Children must not reach the button cells of a toy remote without a tool, and whatever holds this door must stay with it when it is opened. The remote's flat back has a recess 15.3 x 29.8 mm, 1.3 mm deep, with 3.6 mm corners; measured from one short end and inward from the flat, a window 5.4 mm wide runs from 0 to 2.1 mm beside a wall whose inner face is 2.2 mm deep, and at 26.7 mm a post for a 1.7 mm screw thread ends 2.6 mm deep, in a hollow 5.9 mm wide, its thread beginning 4 mm further in. The cells, 6 g in all, lie 1.5 mm deep and push on the door in falls from 0.8 m; 200,000 doors are needed a year.

One screw and one hook hold the door, so a single tool opens it and only one fastener has to be kept. The plate is 15 x 29.5 x 1.3 mm, flush with the back and 0.2 mm clear of the cells.

At the window end a hook 5 mm wide and 0.95 mm thick reaches 0.9 mm past the plate. With the gap at the edge, 0.75 mm lies behind the wall. The door tilts in, hook first.

At the other end a 5.5 mm boss rests on the post. The screw's head sinks into a 3.6 mm well, on a floor 1.1 mm thick. The hole there is 1.35 mm: a screw with a 1.15 mm waist turns freely in it, but its 1.7 mm thread cannot fall back through.

ABS, injection moulded, matches the shell and lets the hook spring a little. The gate is on the hook's tip, hidden inside.

The model, in build123d:

```python
"""Battery cover, drawn where it sits in the remote.

z points inward, with the flat back at z = -13; the window end of the recess is at y = -11.4, and y runs from there toward the screw.
"""

import math
from build123d import *

DRAFT = 0.75
CLEAR_D = 1.9
WELL_D = 3.6
WELL_BOSS_D = 5.5
EGG_WALL = 2.2
EGG_FLAT = -13  # the back is flat
COVER, COVER_Y, COVER_T, COVER_SCREW_Y = (15, 29.5), 3.5, 1.3, 15.3
COVER_SEAT = EGG_FLAT + 1.5
COVER_BOSS = EGG_FLAT + 2.6
CAPTIVE_HOLE = 1.35
HOOK_W, HOOK_REACH, HOOK_T = 5, 0.9, 0.95  # the cover's hook; its tip carries the gate, and stands free inside the shell


def post(at, d, length, way=(0, 0, 1), draft=DRAFT):
    """A round boss or core pin that is d across at its free end and widens toward its root."""
    plane = Plane(at, z_dir=way)
    if not draft:
        return Solid.make_cylinder(d / 2, length, plane)
    return Solid.make_cone(d / 2, d / 2 + length * math.tan(math.radians(draft)), length, plane)


def screw_well(x, y, seat, depth, hole=CLEAR_D):
    """The well for a screw that is driven upward against its seat, with the hole through the floor."""
    return post((x, y, seat), WELL_D, depth, (0, 0, -1)).fuse(post((x, y, seat - 0.5), hole, 3.2, draft=0))


end, hook = COVER_Y - COVER[1] / 2, EGG_FLAT + EGG_WALL + 0.1
with BuildPart() as cover:
    with BuildSketch(Plane.XY.offset(EGG_FLAT)):
        with Locations((0, COVER_Y)):
            RectangleRounded(*COVER, 3.5)
    extrude(amount=COVER_T)
    add(post((0, COVER_SCREW_Y, COVER_BOSS), WELL_BOSS_D, 2, (0, 0, -1)))
    add(screw_well(0, COVER_SCREW_Y, COVER_SEAT, 2, CAPTIVE_HOLE), mode=Mode.SUBTRACT)
    with BuildSketch(Plane.YZ):
        Polygon((end, EGG_FLAT + 1), (end + 1, EGG_FLAT + 1), (end + 1, hook), (end + 0.4, hook + HOOK_T), (end - HOOK_REACH, hook + HOOK_T),
                (end - HOOK_REACH, hook + 0.1), (end, hook), align=None)
    extrude(amount=HOOK_W / 2, both=True)

result = cover.part
```
